Four of these stiffen the underside of a 10 mm thick steel lid on a flameproof chamber, so 240 are needed a year. They run lengthwise, 40 and 115 mm to each side of the lid's middle; each supports a strip up to 88 mm wide, which a test at 12 bar pushes upward over the 356 mm inside the seal, while the lid is held by screw rows 390 mm apart. The first electrical part below them lies 39.5 mm under the lid's underside, and the opening that the ribs enter is 346 mm long.

The strip loads a rib with 1.2 × 88 = 106 N/mm. Held only at the two screw rows, it bends with about 1,990 N m at mid-length. A rib 10 mm thick and 38 mm deep, acting with its strip of lid, then sees about 345 MPa at its lower edge. That is just under the 355 MPa yield of S355, and the lid's side screws relieve it further.

The depth stops 1.5 mm above the electrical parts, so it cannot grow much. The length is 344 mm, which leaves 1 mm to the opening at each end.

Bending falls away toward the screws, so the last 40 mm at each end taper to a depth of 14 mm.

It is a flat shape, laser-cut and welded along its straight edge.

CAD program (build123d, mm):

```python
"""Lid rib."""

from build123d import *

HULL_HALF = 230
BAY_TO = 62
TAIL_X = 476
WALL_TOP = 410
FLANGE_W = 34
FLANGE_R = 10
LID_PLAY = 1
REAR = (BAY_TO, TAIL_X, WALL_TOP, 10)
RIB_T = 10
LID_RIB_H = 38
LID_RIB_END = (40, 14)


def lid_middle(chamber):
    """Length, width and corner radius of what lies inside a lid's machined rim."""
    return chamber[1] - chamber[0] - 2 * (FLANGE_W + LID_PLAY), 2 * (HULL_HALF - FLANGE_W - LID_PLAY), FLANGE_R


half, (taper, end) = lid_middle(REAR)[0] / 2, LID_RIB_END
with BuildPart() as bar:
    with BuildSketch():
        Polygon((half, 0), (-half, 0), (-half, -end), (taper - half, -LID_RIB_H), (half - taper, -LID_RIB_H), (half, -end), align=None)
    extrude(amount=RIB_T / 2, both=True)

result = bar.part
```
